Three places in the roller drive of a sealing machine need a support for a ball bearing on the flat outside of a steel tube. One design should serve all of them: 900 a year.

The shaft is 12 mm and the bearing 12 x 28 x 8 mm. The bearing's inner face has to lie 3.2 mm outside the tube's wall, and the bearing must be held both ways in its housing. At one place a circlip is put on the shaft's end from outside, after the shaft is in.

Around the shaft the wall has a 34 mm opening, which should stay covered, as lint is everywhere. M5 threads lie 22 mm to either side of the shaft, at its height, in a wall 4.76 mm thick.

Chains stretch, so the bearing must shift 6 mm up or down from the middle. Chain pull loads it with up to 330 N across the shaft.

What is asked is a bearing housing that can slide on a flat wall. I make it from 12.7 mm S235 plate: the 58 x 47 mm outline is laser-cut, then seat, groove and slots are milled. It is powder coated with the seat masked.

The thickness is just used up: 1.9 mm of lead-in, a 1.3 mm circlip groove, 8 mm of bearing and a 1.5 mm lip. The bearing goes in from the wall's side, and circlip and lip hold it both ways. The lip's bore is 25 mm, so the shaft's own circlip can be fitted through it.

Two upright slots, 5.6 mm wide with 12 mm of travel, give the 6 mm each way. At the end of that travel the plate still reaches 17.5 mm past the opening's centre, so the 34 mm hole stays covered.

The screw heads are sunk 5.5 mm. That leaves 7.2 mm under the head, and an M5 x 12 screw just fills the wall's thread.

CAD program (build123d, mm):

```python
"""Bearing plate."""

import math
from build123d import *

X, Y, Z = Vector(1, 0, 0), Vector(0, 1, 0), Vector(0, 0, 1)
CUT = Mode.SUBTRACT
HALF = 12.7
BEARINGS = {"6001": (12, 28, 8, 17.1), "6801": (12, 21, 5, 14.9)}  # bore, outside, width, over the inner ring
SEAT_6001 = 27.99
BORE_GROOVE = (29.4, 1.3)
BEARING_IN = 3.2
PLATE_SCREWS = (-22, 22)
BEARING_PLATE, PLATE_SINK, PLATE_TAKE_UP = (58, 47), 5.5, 12


def span(size):
    return size if isinstance(size, tuple) else (-size / 2, size / 2)


def outline(*points):
    """A face through corners (u, v) or (u, v, radius)."""
    corners, path = [Vector(p[0], p[1]) for p in points], []
    for k, (corner, point) in enumerate(zip(corners, points)):
        if len(point) < 3 or not point[2]:
            path.append([corner])
            continue
        back, on = (corners[k - 1] - corner).normalized(), (corners[(k + 1) % len(corners)] - corner).normalized()
        half = math.acos(back.dot(on)) / 2
        leg = point[2] / math.tan(half)
        path.append([corner + back * leg, corner + (back + on).normalized() * point[2] * (1 / math.sin(half) - 1), corner + on * leg])
    edges = []
    for here, there in zip(path, path[1:] + path[:1]):
        if len(here) == 3:
            edges.append(Edge.make_three_point_arc(*here))
        if (there[0] - here[-1]).length > 1e-6:
            edges.append(Edge.make_line(here[-1], there[0]))
    return Face(Wire(edges))


def oblong(u, v, radius=0):
    (u0, u1), (v0, v1) = span(u), span(v)
    return outline((u0, v0, radius), (u1, v0, radius), (u1, v1, radius), (u0, v1, radius))


def slot(u, v, d, along_u=0, along_v=0):
    return oblong((u - (d + along_u) / 2, u + (d + along_u) / 2), (v - (d + along_v) / 2, v + (d + along_v) / 2), d / 2)


def prism(face, axis, size, mode=Mode.ADD, at=Location()):
    """Extrudes a face along X (u, v are y, z), Y (x, z) or Z (x, y)."""
    start, end = span(size)
    plane = Plane.YZ if axis is X else Plane.XZ if axis is Y else Plane.XY
    extrude(face.moved(at * Pos(axis * start) * Location(plane)), amount=end - start, dir=way_of(at, axis), mode=mode)


def turned(*points, at=Location(), mode=Mode.ADD):
    """Revolves corners (radius, z) about z."""
    revolve(outline(*points).moved(at * Location(Plane.XZ)), Axis.Z.located(at), mode=mode)


def clipped_seat(mouth=Location()):
    """Housing seat 6001 in a half-inch wall, between a lip and the groove of a circlip."""
    groove_d, groove_w = BORE_GROOVE
    lip = BEARING_IN + BEARINGS["6001"][2]
    steps = [(SEAT_6001, 0, BEARING_IN - groove_w), (groove_d, BEARING_IN - groove_w, BEARING_IN), (SEAT_6001, BEARING_IN, lip), (25, lip, HALF)]
    turned((0, 0), *[(d / 2, z) for d, start, end in steps for z in (start, end)], (0, HALF), at=mouth, mode=CUT)


def way_of(place, way):
    return (place * Pos(way)).position - place.position


with BuildPart() as piece:
    prism(oblong(*BEARING_PLATE, 6), Z, (0, HALF))
    clipped_seat()
    for x in PLATE_SCREWS:
        prism(slot(x, 0, 5.6, along_v=PLATE_TAKE_UP), Z, (0, HALF), CUT)
        prism(slot(x, 0, 9.6, along_v=PLATE_TAKE_UP), Z, (HALF - PLATE_SINK, HALF), CUT)

result = piece.part
```
